Cover for a 280 °C heating block with twelve sample cups. Datum: middle of the cup grid, on the deck's top.

- The lagging round the block is 270 (x) × 200 (y), 67 high. A loose plug in its left end reaches x = -135.5 and z = 69, and has to be kept in. Live terminals stand behind it at y = 135 and must be covered too; a bulkhead at y = 173 closes the rear.
- Cups stand at x = ±35 and ±105, y = 0 and ±70. They are 32 across up to z = 72, then widen.
- A rack of 4 kg in all comes down on four feet at x = ±70, y = ±79: shoulders 18 across at z = 70.2, with conical pins below, 15 at the thick end and 1.5 at the tip. The rack may arrive 1.5 mm off, and the cups go in before the pins.
- Lifting ledges pass at each side from x = 139 outward, y = ±60, down to z = 7.3; a screw's tip reaches down to z = 4 at x = 143.5, y = 0.
- A moving bar passes over it at z = 77.5.
- Screw heads 7.6 across stand on the deck at x = ±144, y = 145 and 165. In front, a loose tray 8 high begins at y = -102.5, and a fixed table 70.2 high at y = -116.7, its screw heads included.
- Acid drips and mist. It must come off for service. 60 a year.

Heat and acid rule out plastics and coated steel, so this is 1.21 mm stainless 304, laser-cut with five bends: two sides, their two feet and a front skirt.

The sides stand 0.5 mm outside the lagging, and the left one holds its plug in. Their outer faces are at x = 136.7, which leaves 2.3 mm to the passing ledges. The feet turn outward under the ledges, flat on the deck, with four M4 button screws that stay below them. They end at y = 108, short of the screw heads on the deck.

The top lies at 70.2 mm, 7.3 mm under the moving bar. Its cup holes are 35 mm, which leaves 1.5 mm round the cups, and these only widen above it. The four holes for the rack are 15.8 mm, 0.4 mm clear all round the pins, whose cones draw the rack to its place.

The top runs on to 3 mm before the bulkhead and so roofs the terminals. There is no rear skirt, because the bulkhead shuts that end, and an open end lets the jacket be tilted and drawn forward over the table.

CAD program (FreeCAD, mm):

```python
"""Heater jacket. x and y run from the middle of the cup grid, but z from the bench: the deck's top is at z = 118.
It also roofs the terminals behind the block, where the bulkhead shuts its open end. With the moving bar at the rear and the lifting ledges up, it is raised
at the front and drawn out under that bar, and lays cartridges, cut-out, probe and the block's screws open."""

import math
import FreeCAD as App
import Part
from FreeCAD import Vector

UP = Vector(0, 0, 1)
DOWN = Vector(0, 0, -1)
SIDES = (-1, 1)
DECK_Z = 118
BEND_R = 2
BULKHEAD_Y = 230
HEAT_Y = 57
CUP_PITCH = 70
CUP_COLUMNS, CUP_ROWS = [(k - 1.5) * CUP_PITCH for k in range(4)], [(k - 1) * CUP_PITCH for k in range(3)]
CUP_GRID = [(x, y) for y in CUP_ROWS for x in CUP_COLUMNS]
BLOCK_W = 180
JACKET_GAP = 3
LAGGING = 10
JACKET_T, TABLE_UNDER, TABLE_HALF, TABLE_FOOT, TABLE_BACK = 1.21, 187, 135.5, 17, 109
TABLE_TOP = TABLE_UNDER + JACKET_T
LEG_PIN_D = 15
LEG_PLACES = [(i * CUP_PITCH, j * (CUP_PITCH + 9)) for i in SIDES for j in SIDES]  # outside the outer rows
CLEARANCE = {2.9: 3.4, 3: 3.4, 3.5: 4.5, 4: 4.5, 4.2: 4.8, 5: 5.5, 8: 9}


def block(x, y, z):
    """A box between two values on each axis."""
    return Part.makeBox(x[1] - x[0], y[1] - y[0], z[1] - z[0], Vector(x[0], y[0], z[0]))


def drill(shape, points, way, d, depth):
    return shape.cut([Part.makeCylinder(d / 2, depth, Vector(*p), way) for p in points])


def clear(shape, screws):
    d, length, way, seats = screws
    return drill(shape, seats, way, CLEARANCE[d], length)


def flange(start, end, out, up, reach, t, r=BEND_R):
    """An edge flange. start to end is the flat's edge, on the face that ends up inside the bend; the sheet runs on along
    out, turns toward up, and stands reach beyond that face."""
    start, end, out, up = Vector(*start), Vector(*end), Vector(*out), Vector(*up)

    def at(x, y):
        return start + out * x + up * y

    def bend(radius):
        c = radius * math.sqrt(0.5)
        return Part.Arc(at(0, r - radius), at(c, r - c), at(radius, r)).toShape()

    leg = Part.makePolygon([at(r, r), at(r, reach), at(r + t, reach), at(r + t, r)])
    root = Part.LineSegment(at(0, -t), at(0, 0)).toShape()
    section = Part.Face(Part.Wire([bend(r)] + leg.Edges + [bend(r + t), root]))
    return section.extrude(end - start)


# diameter, length, the way the shanks point, and where the heads bear
TABLE_SCREWS = (4, 6, DOWN, [(i * (TABLE_HALF + 11), j * 65, DECK_Z + JACKET_T) for i in SIDES for j in SIDES])


def table(front, rear, hole_d):
    """A stainless bridge with a hole for each cup's pocket and four for the rack's pins."""
    flat, knee = TABLE_HALF - BEND_R, DECK_Z + JACKET_T + BEND_R
    top = block((-flat, flat), (front, rear), (TABLE_UNDER, TABLE_TOP))
    flanges = []
    for i in SIDES:
        outer = i * (TABLE_HALF + JACKET_T)
        flanges.append(flange((i * flat, front + 1, TABLE_UNDER), (i * flat, rear - 1, TABLE_UNDER),
                              (i, 0, 0), DOWN, TABLE_UNDER - knee, JACKET_T))
        flanges.append(flange((outer, front + 1, knee), (outer, min(rear, TABLE_BACK) - 1, knee),
                              DOWN, (i, 0, 0), TABLE_FOOT - JACKET_T, JACKET_T))
    stand = top.multiFuse(flanges).removeSplitter()
    stand = drill(stand, [(x, y, TABLE_UNDER) for x, y in CUP_GRID], UP, hole_d, JACKET_T)
    stand = drill(stand, [(x, y, TABLE_UNDER) for x, y in LEG_PLACES], UP, LEG_PIN_D + 0.8, JACKET_T)
    return clear(stand, TABLE_SCREWS)


def table_skirt(y):
    x = TABLE_HALF - BEND_R - 1
    return flange((-x, y, TABLE_UNDER), (x, y, TABLE_UNDER), (0, math.copysign(1, y), 0), DOWN,
                  TABLE_UNDER - DECK_Z - 1, JACKET_T)


front, rear = BEND_R - BLOCK_W / 2 - LAGGING - 0.5, BULKHEAD_Y - HEAT_Y - JACKET_GAP
jacket = table(front, rear, 35).fuse(table_skirt(front)).removeSplitter()

result = jacket
Part.show(result)
```
